Four pulley hubs in a desktop robot arm each run on two 698 ball bearings, 8 x 19 x 6, pressed in flush from both faces of a 17 mm wide plastic hub. We need the ring that stands between the two inner rings on the 8 mm shaft, 200 a year. An M5 screw, tightened to 0.5 N m, clamps the inner rings and this part in one stack. The inner rings are 11.5 across, and the hub's web has an 11.6 hole round the part, which should hold it roughly in line until the shaft is pushed through.

Without this ring the clamping screw would push the inner rings toward each other and load the balls sideways. Its length is what the bearings leave of the hub, 17 - 2 x 6 = 5 mm.

The outside is 11: inside the ring's 11.5 land, and 0.3 clear of the web all round, so it turns free but can't drop out of line. The bore is 8.1, which slides over the shaft without locating on it, and both its ends are chamfered by 0.3 to lead the shaft in. The screw clamps with about 0.5 / (0.2 x 0.005) = 500 N. On end faces of 36 mm² that is 14 MPa, too much for a plastic ring to hold its length over the years but nothing for aluminium. So it is turned from 6061 and parted off.

The part in CadQuery (millimetres):

```python
"""Short spacer."""

import cadquery as cq

TRACK = 7
RIM = 1
SMALL_BEARING = (8, 19, 6, 11.5)  # 698
SEAT_L = SMALL_BEARING[2]
RELAY_W = 2 * TRACK + 3 * RIM
SPACER_D = 11
SPACER_BORE = 8.1

hub_width = RELAY_W

length, c = hub_width - 2 * SEAT_L, 0.3

result = (
    cq.Workplane("XY")
    .circle(SPACER_D / 2)
    .circle(SPACER_BORE / 2)
    .extrude(length)
    .faces("|Z")
    .edges(cq.selectors.RadiusNthSelector(0))
    .chamfer(c)
)
```
